Inside a small walking robot, a spacer lies on the floor along each side wall, under a leg servo and the edge of the cell holder. One shape must serve both sides, turned over. Datum: centre of the floor, x towards the side wall, y to the rear, in mm.

- Side wall's inner face: x = 32. End walls: y = ±34.
- Servo case, 22.5 × 12, centred at (24, 5.25); its 2 mm bolts at (24, −8.75) and (24, 19.25).
- Two 1.5 mm spacers on top bring the servo's flange to 5.5 above the floor.
- Cell holder, 31.5 wide, its long edges rounded to a radius of 1.5, centred on x = 0, rests on this part with 0.5 N. Six 1.2 mm wires run under it, within x = ±12.
- Strap, 10 × 1.2, beside the holder at y = −14.
- On one side only: a 2 mm wire hook at (19, −22.4), and a 2.5 × 1 cable tie's legs at (28.3, −19.7) and (28.3, −25.1).
- A 1 mm cord, looped through the floor at (23.5, −25.5) and (23.5, −31).
- A stalled servo twists with 0.16 N·m.
- 100 a year, indoors.

The height is settled by the neighbours: 5.5 mm less two 1.5 mm spacers leaves 2.5 mm, which is one layer of card. Everything else is a matter of holes in a flat strip, so it is laser-cut.

The strip runs from x = 13 to the side wall at 32 and is 57 mm long, which ends it 2 mm short of the cord's front leg. Its inner edge gives the holder a ledge of 15.75 − 13 = 2.75 mm, of which the holder's rounded edge leaves 2.75 − 1.5 = 1.25 mm to bear on, enough for 0.5 N. Between the two strips a channel 26 mm wide and 2.5 mm deep stays open for the wires.

The servo pocket is 23 × 12.5 mm, with 0.25 mm play all round. Only 1.75 mm of card remains outside it, but that edge is glued against the side wall. Bolts and hook get 2.2 mm holes, the tie 2.8 mm, the cord 2 mm and the strap a 2.2 × 10.5 mm slot.

Since the same piece is turned over for the other side, it carries hook and tie holes there that stay empty.

The model, in CadQuery:

```python
"""Lower insert."""

import cadquery as cq

T = 2.5  # panels
PLAY = 0.2  # the hook's hole is this much wider than its wire
CLEAR = 2.2
WIDTH = 69
STAY_HOLE = 2
STAY_X, STAY_YS = 23.5, (-31, -25.5)  # the cord's legs at the floor
SERVO_L = 22.5
SERVO_NOSE = 6
SERVO_MID = SERVO_L / 2 - SERVO_NOSE
FLANGE_PITCH = 28
FLANGE_HOLES = (SERVO_MID - FLANGE_PITCH / 2, SERVO_MID + FLANGE_PITCH / 2)
POCKET_L, POCKET_W = 23, 12.5
HIP_X = 24
ROD_D = 2
ROD_Y = -22.4
ROD_HOOK_X = 19
TIE_X, TIE_PITCH, TIE_HOLE = 28.3, 5.4, 2.8  # a cable tie holds the hooked wire up, with 30 N when another servo, which presses on that wire, stalls
HOLDER_W = 31.5
INSERT_IN, INSERT_L = 13, 57
STRAP_Y = -14
STRAP_SLOT = (2.2, 10.5)
SIDES = (1, -1)


def insert_outline():
    """A strip along a side wall, with the hip servo's pocket."""
    return (
        cq.Sketch()
        .push([((INSERT_IN + WIDTH / 2 - T) / 2, 0)])
        .rect(WIDTH / 2 - T - INSERT_IN, INSERT_L)
        .push([(HIP_X, SERVO_MID)])
        .rect(POCKET_W, POCKET_L, mode="s")
        .push([(HIP_X, y) for y in FLANGE_HOLES])
        .circle(CLEAR / 2, mode="s")
        .push([((HOLDER_W - PLAY + STRAP_SLOT[0]) / 2, STRAP_Y)])
        .rect(*STRAP_SLOT, mode="s")
        .push([(TIE_X, ROD_Y + s * TIE_PITCH / 2) for s in SIDES])
        .circle(TIE_HOLE / 2, mode="s")
        .push([(STAY_X, y) for y in STAY_YS])
        .circle(STAY_HOLE / 2, mode="s")
        .push([(ROD_HOOK_X, ROD_Y)])  # socket of the rod's hook
        .circle((ROD_D + PLAY) / 2, mode="s")
        .reset()
    )


result = cq.Workplane("XY").placeSketch(insert_outline()).extrude(T)
```
